Users and helpers swing up a wheelchair's armrest by hand and need something under it to hook their fingers into. It goes on the flat underside of a 25 mm square steel tube, between two clamping knobs that are 30 mm across and 158 mm apart between centres. Lifting the armrest takes about 30 N; allow 100 N for a careless pull. It is touched every day and wiped with disinfectant. The yearly need is 800.

Between the knobs there is 128 mm of free tube, so the loop is 122 mm long and clears each by 3 mm. It is a strip of S235, 16 mm wide and 2 mm thick, laser cut and bent on the brake.

Two flat ends, 18 mm long, lie against the tube for welding. Between them the strip drops to leave a 23 mm gap, enough for fingers. The sloping sides meet the flat middle in bends of 4 mm inside radius, twice the thickness.

With 100 N at the middle of the 86 mm span, fixed at both ends, the bending moment is about 100 × 86 / 8 = 1.1 N m. On the 10.5 mm³ that the rounded edges leave, that gives 102 MPa, against a yield of 235. At 16 mm the strip is narrower than the tube, so it does not stand out at the sides, and there is room for a weld along its edges. It is powder coated with the armrest.

The strip's long edges are rounded to 0.5 mm on both faces, ahead of bending and coating. Left square, as the laser leaves them, they would cut into fingers that pull on them; powder also lies thin on such edges.

CAD program (build123d, mm):

```python
"""Grab loop."""

from build123d import *

WALL = 2
KNOB_XS = (108, 266)
EDGE_R = 0.5                                               # of the long edges, rounded before bending and coating


def rounded(corners):
    """A closed outline through (x, y) or (x, y, radius)."""
    points = [c[:2] for c in corners]
    if sum(a[0] * b[1] - b[0] * a[1] for a, b in zip(points, points[1:] + points[:1])) < 0:
        points.reverse()
    with BuildSketch() as sketch:
        Polygon(*points, align=None)
        for x, y, radius in (c for c in corners if len(c) > 2 and c[2]):
            fillet(sketch.vertices().sort_by_distance((x, y, 0))[0], radius)
    return sketch.sketch


def strip(path, thick, radius):
    """The section of a bent strip about its centre line; radius is inside, and a corner may name its own."""
    ways = [(Vector(*b[:2]) - Vector(*a[:2])).normalized() for a, b in zip(path, path[1:])]
    sides = {1: [], -1: []}
    for corner, a, b in zip(path, ways[:1] + ways, ways + ways[-1:]):
        out, turn = Vector(-a.Y - b.Y, a.X + b.X) / (1 + a.dot(b)), a.cross(b).Z
        for side, points in sides.items():
            p = Vector(*corner[:2]) + out * side * thick / 2
            points.append((p.X, p.Y, abs(turn) > 1e-6 and (corner[2] if len(corner) > 2 else radius) + thick * (side * turn < 0)))
    return rounded(sides[1] + sides[-1][::-1])


under, (rear, front) = -WALL / 2, (KNOB_XS[0] + 18, KNOB_XS[1] - 18)
with BuildPart() as part:
    extrude(Plane.XZ * strip([(rear, under), (rear + 18, under), (rear + 42, -24), (front - 50, -24), (front - 18, under), (front, under)], WALL, 2 * WALL), 8, both=True)
    fillet(part.faces().filter_by(Axis.Y).edges().filter_by(Axis.Z, reverse=True), EDGE_R)

result = part.part
```
